We need a cap for the front end of a hand-operated hydraulic valve. It houses the spring that returns the spool and the operator's lever to the middle.

Dimensions run outward from the valve's flat end face, on the spool's axis. The face is 46 mm wide and 44 mm high, with four M4 threads, 7.5 mm deep, on a 33 mm square. A drain slot in it reaches 15 mm from the axis and must stay inside the seal.

The spring sits between two collars of 18 mm diameter. At rest this pack fills exactly 29 mm, from the face to a shoulder that the cap must provide. Beyond it, a screw head on a 9 mm washer stands out 4.8 mm and moves a further 3.5 mm.

The spring pushes with up to 169 N. If someone hauls on the lever with 150 N, its 157 : 11 ratio puts 2,140 N on the shoulder. Inside is drain oil at low pressure; outside, rain. A mains cord passes 50 mm from the face. Annual quantity 1,200.

The inside follows the spring pack. A 19 mm room, 29 mm deep, gives the collars 0.5 mm all round and ends in the shoulder. From there a 12 mm hole runs on for 10 mm, so the screw head keeps 1.7 mm at the end of its travel.

Outside, a 26 mm round leaves a 3.5 mm wall, and a 3 mm end closes it. At 42 mm long it stays 8 mm clear of the cord.

The flange is 44 mm square, as high as the valve's face, and 6 mm thick. A hard pull on the lever bends it at about 45 MPa where it meets the round (2,140 N × 10.3 mm over 490 mm³), well within 6061-T6.

The O-ring's groove, 2.5 mm wide and 35 mm in mean diameter, fits between the drain slot and the screw holes.

The cap is milled from square bar in two set-ups, one for each side. That needs no casting tool for 1,200 a year.

The model, in FreeCAD:

```python
"""Spring cap."""

import FreeCAD as App
import Part
from FreeCAD import Vector

BOTH = (-1, 1)
M4_HOLE = 4.5
RING_DEPTH = 1.35
GROOVE_R = 17.5
GROOVE_W = 2.5
VALVE_H = 44
SPOOL_TAIL = 29
CAP_SQUARE = 33
CAP_CORNER = 3
SPRING_ROOM_D = 19
CAP_SCREWS = [(a * CAP_SQUARE / 2, b * CAP_SQUARE / 2) for a in BOTH for b in BOTH]
CAP_D = 26
CAP_L = SPOOL_TAIL + 13
CAP_EDGE = 1.5
CAP_FLANGE_T = 6


def through(x, y, d, wall):
    return Part.makeCylinder(d / 2, wall + 0.5, Vector(x, y, 0))


def sunk(d, depth):
    """With a flat floor."""
    return Part.makeCylinder(d / 2, depth)


def ring_groove():
    """For the 33.5 x 1.8 O-ring, in the face at z = 0."""
    inner, outer = GROOVE_R - GROOVE_W / 2, GROOVE_R + GROOVE_W / 2
    return Part.makeCylinder(outer, RING_DEPTH).cut(Part.makeCylinder(inner, RING_DEPTH))


def end_flange(thickness):
    """z = 0 lies on the valve body's end."""
    plate = Part.makeBox(VALVE_H, VALVE_H, thickness, Vector(-VALVE_H / 2, -VALVE_H / 2, 0))
    corners = [e for e in plate.Edges if abs(e.CenterOfMass.z - thickness / 2) < 1e-6]
    return plate.makeFillet(CAP_CORNER, corners).cut(ring_groove())


part = end_flange(CAP_FLANGE_T).fuse(Part.makeCylinder(CAP_D / 2, CAP_L)).removeSplitter()
part = part.makeChamfer(CAP_EDGE, [e for e in part.Edges if abs(e.CenterOfMass.z - CAP_L) < 1e-6])

# screws
for x, y in CAP_SCREWS:
    part = part.cut(through(x, y, M4_HOLE, CAP_FLANGE_T))
# spring room
part = part.cut(sunk(SPRING_ROOM_D, SPOOL_TAIL))
# room of the spool's screw
part = part.cut(sunk(12, SPOOL_TAIL + 10))

result = part.removeSplitter()
Part.show(result)
```
